Inside a sealed copper chamber, this layer soaks up water and returns it to the hot middle; one lies on the floor and an identical one under the lid, so 60,000 are used a year. From the chamber's centre, the floor's corners are (-52.5, ±23.5), (-41.4, ±23.5), (-41.4, ±34.25), (41.4, ±34.25), (41.4, ±14) and (52.5, ±14) mm, rounded 4 mm; its +y side dips to y = 29.25 between x = ±17 and slopes back out to x = ±22. The tray's bend begins 1 mm inside that outline. Posts of 3 mm pass through: columns 10 mm apart from x = -45 to 45 hold 4, then eight times 6, then 2 posts, spaced 10 mm about y = 0, with two more at (41, ±11). A ring, 3.1 mm inside and 6.5 mm outside, presses on the layer round each post. The chamber carries 180 W at about 60 °C, and 1 mm of its 2.5 mm height is free for both layers.

Fine pores pull water and open space lets it flow, so the layer is copper cloth, 200 mesh and about two thirds open. Half the mesh pitch is 0.064 mm, which gives 2 × 0.066 / 0.000064 = 2.1 kPa of suction, or 0.2 m of water. That exceeds the chamber's length.

Five layers make 0.5 mm, half of the height allowed for the pair. Copper sinters directly to the copper plates.

The edge follows the floor 1 mm inside its outline, so the cloth lies flat and does not climb the tray's bend.

Holes of 3.5 mm leave 0.25 mm round each post, and the ring still overlaps the cloth by 1.5 mm, or 1.1 mm where the two posts at x = 41 stand near the edge. The narrowest web between a hole and the edge is just over 1 mm, twice the thickness, so a blanking die can cut outline and holes cleanly. One shape serves floor and lid.

The part in CadQuery (millimetres):

```python
"""Wick. Five layers of 200 mesh copper cloth, two thirds open; one lies on the floor and one under the lid."""

import cadquery as cq

LENGTH, WIDTH = 118, 81.5
SCREW_X, WIDE_PAIR, NARROW_PAIR = 51, 65, 46
SLOT_L, SLOT_W = 6.2, 5  # each screw floats 1 along x and 0.4 along y
NOTCH_W, NOTCH_DEPTH = 26, 5  # shelters the fill tube
FLOOR_CORNER = 4
RIM_LAND = 6.5  # from the floor to the plates' edge and to a slot
PORT_Y = WIDTH / 2 - NOTCH_DEPTH
WICK_T, WICK_INSET, WICK_HOLE = 0.5, 1, 3.5
POST_PITCH = 10
POST_COLUMNS = [4, 6, 6, 6, 6, 6, 6, 6, 6, 2]  # posts in each column, from the wide pair's end
CORNER_POST_X, CORNER_POST_Y = 41, 11  # two more carry the narrow pair's load
POSTS = [((c - (len(POST_COLUMNS) - 1) / 2) * POST_PITCH, (i - (n - 1) / 2) * POST_PITCH)
         for c, n in enumerate(POST_COLUMNS) for i in range(n)] + [(CORNER_POST_X, side * CORNER_POST_Y) for side in (-1, 1)]


def floor_outline(inset=0):
    """Corners of the chamber's floor, which keeps clear of the screws and the notch."""
    land = RIM_LAND + inset
    x, y, step = LENGTH / 2 - land, WIDTH / 2 - land, SCREW_X - SLOT_L / 2 - land
    wide, narrow = ((pair - SLOT_W) / 2 - land for pair in (WIDE_PAIR, NARROW_PAIR))
    bay_x, bay_y, ramp = NOTCH_W / 2 + land, PORT_Y - land, NOTCH_DEPTH / 2
    half = [(-x, wide), (-step, wide), (-step, y), (step, y), (step, narrow), (x, narrow)]
    bay = [(bay_x + ramp, y), (bay_x - ramp, bay_y), (ramp - bay_x, bay_y), (-bay_x - ramp, y)]
    return [(u, -v) for u, v in half] + half[:2:-1] + bay + half[2::-1]


wick = (
    cq.Workplane("XY")
    .polyline(floor_outline(WICK_INSET))
    .close()
    .extrude(WICK_T)
    .edges("|Z")
    .fillet(FLOOR_CORNER)
    .faces(">Z")
    .workplane(origin=(0, 0, 0))
    .pushPoints(POSTS)
    .hole(WICK_HOLE)
)

result = wick
```
